One shaft carries a servo motor's rotor, drives the machine and turns the encoder. Datum: the motor's mounting face, z = 0, z rearward. Sizes in mm.

- Machine end: 16 j6, z = -40 to 0; key 5 × 5 × 25 centred at z = -22.5; M5 centre thread.
- Optional seal with a 20 bore between z = 0 and 6.7.
- Front bearing 6204, z = 8.5 to 22.5; its inner ring is held both ways.
- Two rotor cores, bore 22, z = 35 to 86, pressed on from the rear over one key 3 × 3 × 36 that ends at z = 86. Balance rings 3 thick lie at both ends.
- Rear bearing 6202, z = 100.5 to 111.5.
- Encoder: 1:3 cone, 9 at its large end, z = 116.5; an M4 screw draws it in, its tip at z = 100.
- Loads: 500 N radial at z = -20, 150 N axial, 7.82 N m, 6000 rpm.
- 20,000 a year.

Bending is highest where the 16 mm end meets its shoulder: 500 × 20 / 402 = 25 MPa, and peak torque adds 10 MPa of shear. The corner there is sharp, so the shaft is 42CrMo4, turned from heat-treated bar. Its seats are ground between centres to keep them on one axis at 6000 rpm. Only the machine end has a 60° centre; at the rear the grinder's centre is made 1:3 and bears in the finished encoder cone, since a 60° point would bruise the cone's edge.

The diameters step down from a 25 mm collar toward both ends, so every part slides on from its own side. The collar stops the front bearing at z = 22.5 and the first balance ring at z = 32. A groove 19 mm in diameter in front of the bearing takes a circlip, which holds the inner ring the other way.

The seal's land is 19.95 mm, just under the bearing's 20.01 mm, so the bearing passes over it freely. The core seat is 22.04 mm for a 0.04 mm press.

The rear end has a 1:3 taper 7.5 mm deep, with M4 thread behind it to 19 mm.

The model, in FreeCAD:

```python
"""Shaft."""

import math
import FreeCAD as App
import Part
from FreeCAD import Vector

STATOR_Z = 35
STACKS = 2
CORE_BORE = 22
CORE_SHEET, CORE_SHEETS = 1.5, 17  # the flux in the rotor is steady, so plain sheet serves
STACK_L = CORE_SHEET * CORE_SHEETS
ROTOR_END_Z = STATOR_Z + STACKS * STACK_L
CORE_KEY_W, CORE_KEY_L, CORE_KEY_DEPTH = 3, 36, 1.8  # DIN 6885 A
CORE_KEY_Z = ROTOR_END_Z - CORE_KEY_L / 2
BALANCE_T = 3
CORE_PRESS = 0.04
FRONT_BEARING, FRONT_BEARING_Z = (20, 47, 14, 28.6, 39), 8.5  # 6204
REAR_BEARING, REAR_BEARING_Z = (15, 35, 11, 21.4, 28.6), 100.5  # 6202
FRONT_SHOULDER_Z = FRONT_BEARING_Z + FRONT_BEARING[2]
WAVE_Z = REAR_BEARING_Z + REAR_BEARING[2]
JOURNAL_PRESS = 0.01  # k5
SHAFT_CLIP_GROOVE = 19
SHAFT_CLIP_SLOT = 1.3
SHAFT_D, SHAFT_OUT = 16, 40
SEAL_LAND = 19.95  # 20 h11 for the optional seal 20 x 47 x 7; its flat face at z = 0 stops the hub
COLLAR, REAR_NECK, STUB = 25, 19, 13
SHAFT_END_Z = 116.5
KEY_W, KEY_L, KEY_DEPTH, KEY_Z = 5, 25, 3, -22.5
KEYWAY_TIGHT = 0.03  # P9
END_THREAD, END_HOLE, CENTRE_D = 12.5, 16, 7
TAPER_D, TAPER_L, TAPER = 9, 7.5, 1 / 3  # the encoder's 1:3 cone
TAPER_END_D = TAPER_D - TAPER_L * TAPER
TAPER_ROOM, DRAW_THREAD, DRAW_HOLE = 1.5, 19, 22


def slope(degrees):
    return math.tan(math.radians(degrees))


def turned(*corners):
    """Half a section (radius, z), revolved about z."""
    points = [Vector(r, 0, z) for r, z in corners]
    face = Part.Face(Part.makePolygon(points + points[:1]))
    return face.revolve(Vector(0, 0, 0), Vector(0, 0, 1), 360)


def tapped_hole(d, pitch, thread, depth):
    """A blind hole from z = 0 down, with the drill's point."""
    drill = (d - pitch) / 2
    return turned((0, 0), (d / 2, 0), (d / 2, -thread), (drill, -thread), (drill, -depth), (0, -depth - drill * slope(20)))


def keyway(floor, z, length, width):
    r = (width - KEYWAY_TIGHT) / 2
    low, high = z - length / 2, z + length / 2
    a, b = Vector(floor, -r, low + r), Vector(floor, r, low + r)
    c, d = Vector(floor, r, high - r), Vector(floor, -r, high - r)
    wire = Part.Wire([
        Part.Arc(a, Vector(floor, 0, low), b).toShape(),
        Part.LineSegment(b, c).toShape(),
        Part.Arc(c, Vector(floor, 0, high), d).toShape(),
        Part.LineSegment(d, a).toShape(),
    ])
    return Part.Face(wire).extrude(Vector(width, 0, 0))


CORE_SEAT_Z = STATOR_Z - BALANCE_T
CORE_SEAT_END_Z = ROTOR_END_Z + BALANCE_T + 1
SEAL_LAND_END_Z = FRONT_BEARING_Z - SHAFT_CLIP_SLOT / 2
SHAFT_STEPS = [  # diameter, from, to, chamfer at the free end
    (SHAFT_D, -SHAFT_OUT, 0, 1),
    (SEAL_LAND, 0, SEAL_LAND_END_Z, 0.3),
    (FRONT_BEARING[0] + JOURNAL_PRESS, SEAL_LAND_END_Z, FRONT_SHOULDER_Z, 0),
    (COLLAR, FRONT_SHOULDER_Z, CORE_SEAT_Z, 0.3),
    (CORE_BORE + CORE_PRESS, CORE_SEAT_Z, CORE_SEAT_END_Z, 0.8),
    (REAR_NECK, CORE_SEAT_END_Z, REAR_BEARING_Z, 0.3),
    (REAR_BEARING[0] + JOURNAL_PRESS, REAR_BEARING_Z, WAVE_Z + 0.5, 0.4),
    (STUB, WAVE_Z + 0.5, SHAFT_END_Z, 0.5),
]
KEYWAYS = [(SHAFT_D / 2 - KEY_DEPTH, KEY_Z, KEY_L, KEY_W), (CORE_BORE / 2 - CORE_KEY_DEPTH, CORE_KEY_Z, CORE_KEY_L, CORE_KEY_W)]  # floor, middle, length, width


def shaft_profile():
    """Corners (radius, z) from the drive end."""
    corners = []
    for d, start, end, edge in SHAFT_STEPS:
        r = d / 2
        front = [(r - edge, start), (r, start + edge)] if start <= FRONT_SHOULDER_Z else [(r, start)]
        rear = [(r, end - edge), (r - edge, end)] if end >= CORE_SEAT_Z else [(r, end)]
        for corner in front + rear:
            if not corners or math.dist(corner, corners[-1]) > 0.001:
                corners.append(corner)
    return corners


shaft = turned((0, -SHAFT_OUT), *shaft_profile(), (0, SHAFT_END_Z))
groove = SHAFT_CLIP_GROOVE / 2, FRONT_BEARING_Z - SHAFT_CLIP_SLOT
shaft = shaft.cut(turned(groove, (COLLAR, groove[1]), (COLLAR, FRONT_BEARING_Z), (groove[0], FRONT_BEARING_Z)))
for floor, z, length, width in KEYWAYS:
    shaft = shaft.cut(keyway(floor, z, length, width))

drive_end = Vector(0, 0, -SHAFT_OUT)
end_hole = tapped_hole(5, 0.8, END_THREAD, END_HOLE).rotated(Vector(0, 0, 0), Vector(1, 0, 0), 180)
shaft = shaft.cut(end_hole.translated(drive_end))
shaft = shaft.cut(Part.makeCone(CENTRE_D / 2, 0, CENTRE_D / 2 / slope(30), drive_end))

shaft = shaft.cut(tapped_hole(4, 0.7, DRAW_THREAD, DRAW_HOLE).translated(Vector(0, 0, SHAFT_END_Z)))
taper_end = Vector(0, 0, SHAFT_END_Z - TAPER_L)
shaft = shaft.cut(Part.makeCone(TAPER_END_D / 2, TAPER_D / 2, TAPER_L, taper_end))
shaft = shaft.cut(Part.makeCylinder(TAPER_END_D / 2, TAPER_ROOM, taper_end - Vector(0, 0, TAPER_ROOM)))

result = shaft.removeSplitter()
Part.show(result)
```
